The shoulder of a small outdoor robot arm has a round service opening, closed by a lid, with a circuit board behind it. Keep rain out of that joint. From the opening's centre, the bore is 69 mm across and the flat land round it runs out to 82 mm, as does the lid. Two M2.5 screws hold the lid, on a 75.4 mm circle and opposite each other. Screwed down, the lid's face stands 0.7 mm off the land, and a spigot on it, 68.4 mm across, reaches 1.3 mm into the bore. It comes off only for service, and 60 arms are built a year.

The land is only 6.5 mm wide and the screws pass through the middle of it, so a cord would have to run round them. A flat ring covers the whole land and seals the screw holes too.

I cut it by laser from self-adhesive closed-cell foam sheet, which needs no tool and takes up no water. It is 82 mm outside and 69 mm inside, so nothing hangs into the bore, where the lid's spigot would catch it. At 1 mm thick it is squeezed by 30% in the 0.7 mm gap. No stop on the lid or the shoulder sets that gap, and screws pulled tight would crush the foam. Lay the lid on the foam and run both screws in until their heads just touch it, then turn each screw two thirds of a turn more, which is 0.3 mm at its pitch of 0.45 mm; the locking patch on its thread holds it there.

The two holes are 2.9 mm. They leave about 1.8 mm of foam on either side of each screw, which is the narrowest part of the seal. The adhesive back keeps the ring on the shoulder while the lid is off.

The part in build123d (millimetres):

```python
"""Shoulder lid gasket."""

import math
from dataclasses import dataclass
from build123d import *

COVER_GASKET_T = 1
SHOULDER_LID_PCD = 75.4
BAND_W = 9
BAND_T = 1
BAND_STRETCH = 1.2
CLEAR = {2: 2.4, 2.5: 2.9, 3: 3.4, 4: 4.5, 5: 5.5, 6: 6.6, 8: 9}
WAVE_WASHER_H = 0.5


@dataclass(eq=False)
class Drive:
    """One size of joint module. Its z runs from the output face to the board at the back."""

    name: str
    link_d: float
    d: float
    flange: tuple  # diameter, thickness
    bolts: tuple  # output: circle, thread, number
    roller: tuple  # crossed roller bearing: bore, outside, width
    spline: tuple  # circular spline: outside, width, bolt circle, pitch diameter
    cup: tuple  # flexspline: length, boss diameter, boss thickness, bolt circle, thread
    tube: tuple  # outside, wall
    ball: tuple  # rotor bearings: bore, outside, width
    motor: tuple  # outside, air gap diameter, rotor bore, stack, end winding
    brake: float  # length kept free for one
    pilot: float  # bore of the flexspline's boss
    rating: tuple  # N m rated and peak, degrees a second
    board: tuple  # diameter, screw circle, screw length
    tie: float  # length of the screws through the reducer
    radial: tuple  # screws to the link: number, length
    like: object = None  # the size that it takes its other parts from
    own: tuple = ()

    def __post_init__(self):
        self.large = self.d > 60
        self.roller_z = self.flange[1] + 0.5
        self.boss_z = self.roller_z + self.roller[2]
        self.radial_z = self.boss_z + self.roller[2] / 2
        self.mouth_z = self.radial_z - BAND_W / 2
        self.motor_z = self.boss_z + self.cup[0]
        self.spline_z = self.motor_z - self.spline[1]
        self.front_z = self.motor_z + 1.3
        self.winding_z = self.motor_z + 1 + self.ball[2]
        self.stack_z = self.winding_z + self.motor[4]
        self.end_z = self.stack_z + self.motor[3] + self.motor[4] + 2
        self.floor_z = self.end_z + 1.8
        self.rear_z = self.end_z + 1 - WAVE_WASHER_H - self.ball[2]
        self.ring_z = self.floor_z + self.brake + 0.5
        self.board_z = self.ring_z + 5.7
        self.band_bore = self.link_d - 2 * BAND_T - BAND_STRETCH
        self.window_d = self.brake + 4
        self.window_z = self.board_z - self.window_d / 2 - 1.5
        self.lead_r = self.motor[0] / 2 - 3

    def piece(self, part):
        return f"{self.name if part in self.own or not self.like else self.like.name} {part}"


LARGE = Drive("Large", link_d=82, d=72, flange=(50, 8), bolts=(41, 4, 6), roller=(30, 55, 10), spline=(70, 6, 62, 50.8), cup=(14.5, 35, 3, 23, 4),
              tube=(12, 1), ball=(17, 26, 5), motor=(50, 35, 26, 14, 4), brake=12, pilot=16, rating=(28, 57, 180), board=(68, 59, 25), tie=35, radial=(6, 10))
Z = Vector(0, 0, 1)
ON_BASE = (Align.CENTER, Align.CENTER, Align.MIN)
CUT = Mode.SUBTRACT


def polar(r, angle, z=0):
    return Vector(r * math.cos(math.radians(angle)), r * math.sin(math.radians(angle)), z)


def bolt_circle(d, count, z=0, first=0):
    return [polar(d / 2, first + k * 360 / count, z) for k in range(count)]


def bosses(d, starts, way, length, mode=Mode.ADD):
    with Locations(*[Plane(start, z_dir=way) for start in starts]):
        Cylinder(d / 2, length, align=ON_BASE, mode=mode)


def holes(d, starts, way, depth):
    bosses(d, starts, way, depth, CUT)


def disc(d):
    with BuildSketch() as sketch:
        Circle(d / 2)
    return sketch.sketch


def pad(sketch, plane, amount, mode=Mode.ADD):
    extrude(plane * sketch, amount=amount, dir=plane.z_dir, mode=mode)


land = disc(LARGE.link_d)
opening = disc(LARGE.board[0] + 1)
screws = bolt_circle(SHOULDER_LID_PCD, 2)

with BuildPart() as gasket:
    pad(land, Plane.XY, COVER_GASKET_T)
    pad(opening, Plane.XY, COVER_GASKET_T, CUT)
    if screws:
        holes(CLEAR[2.5], screws, Z, COVER_GASKET_T)

result = gasket.part
```
